Between a packing robot's tool flange and its vacuum gripper there has to be a mount, 34 mm high from face to face. The flange above follows ISO 9409-1-31.5-4-M5: four M5 threads on a 31.5 mm circle, a 20 mm recess 4 mm deep, and a 5 mm dowel hole on the same circle. The gripper below has four M5 threads in a rectangle of 96 x 28 mm, centred on the flange's axis. Fittings on the gripper's top leave 120 x 50 mm for the mount's foot. An arm for the air hoses is screwed to a side face 30 mm from the axis, by two M4 screws 18 mm apart, 16 mm below the flange. Hoses brush past the mount as the tool turns. At 5 g, gripper and pack tilt it with 29 N m. The yearly number is 100.

Screws have to go in from both ends, and that shapes the piece: a tower of 60 x 44 mm on a foot of 114 x 44 mm, milled from 6061, with a window of 48 x 20 mm through the tower.

The window makes room for the heads of the flange screws under an 8 mm roof. Four 10 mm holes in the foot let screws and key through from below, before the gripper goes on. The window also takes out about 110 g that the arms would otherwise fling about.

Two 6 mm walls remain: across their 44 mm depth, 29 N m gives 29,000 / 3,872 = 7.5 MPa. The foot is bent harder. The screws at one end pull with 29,000 / 96 = 302 N, 18 mm outside the tower, which gives 302 × 18 / 264 = 21 MPa in its 6 mm. Tilted the other way, where the screws stand only 28 mm apart, each end of the foot is twisted with up to half of the 29 N m: 14,500 / (0.3 × 44 × 6²) = 30.5 MPa in shear, as hard on the metal as a pull of about 53 MPa, still low for this alloy. The hose arm's M4 threads go through one of the tower's walls.

A pilot 3 mm high centres the mount in the flange's recess, and the dowel sets its angle, so the mount always comes back to the same place. A changed gripper doesn't quite: it comes off at the foot, as it covers the way to the flange screws, and there only the M5 screws in their 5.5 mm holes place it, to about 0.25 mm either way. The tower's corners are rounded to 5 mm for the hoses.

CAD program (CadQuery, mm):

```python
"""Gripper mount. z = 0 is the foot's underside, on the gripper; the flange's face lies at z = 34. Dowel and hose arm are toward +x."""

from math import radians, tan
import cadquery as cq

LEAD_IN = 0.5
SLIP = 0.03
CLEAR = {3: 3.4, 4: 4.5, 5: 5.5, 6: 6.6, 8: 9, 16: 17.5}
PIN_PRESS = 0.03
FLANGE_PCD = 31.5
FLANGE_RECESS = 20
FLANGE_PIN = 5
MOUNT_W, MOUNT_L, MOUNT_H, MOUNT_WALL, MOUNT_FOOT_W, MOUNT_RADIUS, MOUNT_PILOT_H, MOUNT_ACCESS = 60, 44, 34, 6, 114, 3, 3, 10
MOUNT_SCREWS = (96, 28)
MOUNT_TOP = 8
MOUNT_DOWEL_IN = 5
MOUNT_CORNER = 5
HOSE_ARM_SCREW_Y = 9
HOSE_ARM_SCREW_Z = 18
UP = (True, True, False)

foot = cq.Workplane("XY").box(MOUNT_FOOT_W, MOUNT_L, MOUNT_WALL, centered=UP)

# the tower's corners are round, where hoses pass
tower = cq.Workplane("XY").box(MOUNT_W, MOUNT_L, MOUNT_H, centered=UP).edges("|Z").fillet(MOUNT_CORNER)

window = (
    cq.Workplane("XY", origin=(0, 0, MOUNT_WALL))
    .box(MOUNT_W - 2 * MOUNT_WALL, MOUNT_L, MOUNT_H - MOUNT_WALL - MOUNT_TOP, centered=UP)
    .edges("|Y")
    .fillet(MOUNT_RADIUS + 1.5)
)

pilot = (
    cq.Workplane("XY", origin=(0, 0, MOUNT_H))
    .circle((FLANGE_RECESS - SLIP) / 2)
    .extrude(MOUNT_PILOT_H)
    .faces(">Z")
    .chamfer(LEAD_IN)
)

# the dowel's hole ends in a 140 degree drill point
pin_r = (FLANGE_PIN - PIN_PRESS) / 2
dowel = (
    cq.Workplane("XZ", origin=(FLANGE_PCD / 2, 0, MOUNT_H))
    .polyline([(0, 0), (pin_r, 0), (pin_r, -MOUNT_DOWEL_IN), (0, -MOUNT_DOWEL_IN - pin_r * tan(radians(20)))])
    .close()
    .revolve(360, (0, 0), (0, 1))
)

mount = foot.union(tower).cut(window).union(pilot).cut(dowel)

# flange screws
mount = (
    mount.copyWorkplane(cq.Workplane("XY", origin=(0, 0, MOUNT_H)))
    .polarArray(FLANGE_PCD / 2, 45, 360, 4)
    .hole(CLEAR[5], MOUNT_TOP + 1)
)

# hose arm screws
mount = (
    mount.copyWorkplane(cq.Workplane("YZ", origin=(MOUNT_W / 2, 0, HOSE_ARM_SCREW_Z)))
    .pushPoints([(HOSE_ARM_SCREW_Y, 0), (-HOSE_ARM_SCREW_Y, 0)])
    .circle(4 / 2)
    .cutBlind(-(MOUNT_WALL + 1))
)

# access to the flange screws, and the foot's own screws
mount = (
    mount.copyWorkplane(cq.Workplane("XY"))
    .polarArray(FLANGE_PCD / 2, 45, 360, 4)
    .circle(MOUNT_ACCESS / 2)
    .cutBlind(MOUNT_WALL)
    .copyWorkplane(cq.Workplane("XY"))
    .rarray(*MOUNT_SCREWS, 2, 2)
    .circle(CLEAR[5] / 2)
    .cutBlind(MOUNT_WALL)
)

result = mount
```
